In a lunar rover, a pumped loop carries 80 W from an electronics plate to a radiator. Design the tube that is bonded under each of these aluminium plates. One shape has to fit both, which makes four tubes a year.

Datum: midway between the tube's ends, y pointing back along the plate.

- Both ends lie at y = 0, x = ±120 mm, and face forward. Stainless hoses of 6 mm join them.
- The electronics plate covers x = ±165, y = 20 to 660. Under it are 12 mm of height and spacers 12 mm across at x = ±153.
- The radiator's tube hangs in an opening that covers x = ±172, y = -67 to 615.
- No point of the plate between the outermost runs may be more than 45 mm from the tube, except beyond the turns.
- Pressure 4 bar; free passage at least 3 mm, bends included.

I bend one length of drawn 304 tube, 6 mm outside with a 1 mm wall. It matches the stainless hoses, has no joint under the plate that could leak into vacuum, and leaves 6 mm free below the electronics plate. At 4 bar the wall sees only 0.4 × 2 / 1 = 0.8 MPa.

Four runs at x = ±40 and ±120 keep the plate between them within 40 mm of the tube. An even number of runs brings both ends out at the front. The rear turns lie at y = 560, inside the radiator's opening. The middle turn lies at y = 50, behind the hose ends.

All six bends have a 20 mm centreline radius, so one bending die makes the whole tube. That is 3.3 diameters, gentle enough for this thick wall to keep the 4 mm bore open.

The model, in FreeCAD:

```python
"""Coolant tube. Four runs; both ends look forward."""

import FreeCAD as App
import Part
from FreeCAD import Vector

LOOP_D, LOOP_WALL, LOOP_R = 6, 1, 20  # coolant tube
LOOP_PITCH = 80
LOOP_LENGTH = 560
LOOP_TURN_Y = 50

xs = [(k - 1.5) * LOOP_PITCH for k in range(4)]
points = [
    Vector(xs[0], 0, 0),
    Vector(xs[0], LOOP_LENGTH, 0),
    Vector(xs[1], LOOP_LENGTH, 0),
    Vector(xs[1], LOOP_TURN_Y, 0),
    Vector(xs[2], LOOP_TURN_Y, 0),
    Vector(xs[2], LOOP_LENGTH, 0),
    Vector(xs[3], LOOP_LENGTH, 0),
    Vector(xs[3], 0, 0),
]

# straight runs joined by quarter bends
edges = []
start = points[0]
for before, corner, after in zip(points, points[1:], points[2:]):
    back = (before - corner).normalize()
    ahead = (after - corner).normalize()
    bend_start = corner + back * LOOP_R
    bend_end = corner + ahead * LOOP_R
    centre = corner + (back + ahead) * LOOP_R
    bend_mid = centre - (back + ahead).normalize() * LOOP_R
    edges.append(Part.LineSegment(start, bend_start).toShape())
    edges.append(Part.Arc(bend_start, bend_mid, bend_end).toShape())
    start = bend_end
edges.append(Part.LineSegment(start, points[-1]).toShape())
path = Part.Wire(edges)


def sweep_circle(radius):
    profile = Part.Wire([Part.makeCircle(radius, points[0], Vector(0, 1, 0))])
    return path.makePipeShell([profile], True, False)


tube = sweep_circle(LOOP_D / 2).cut(sweep_circle(LOOP_D / 2 - LOOP_WALL))

result = tube
Part.show(result)
```
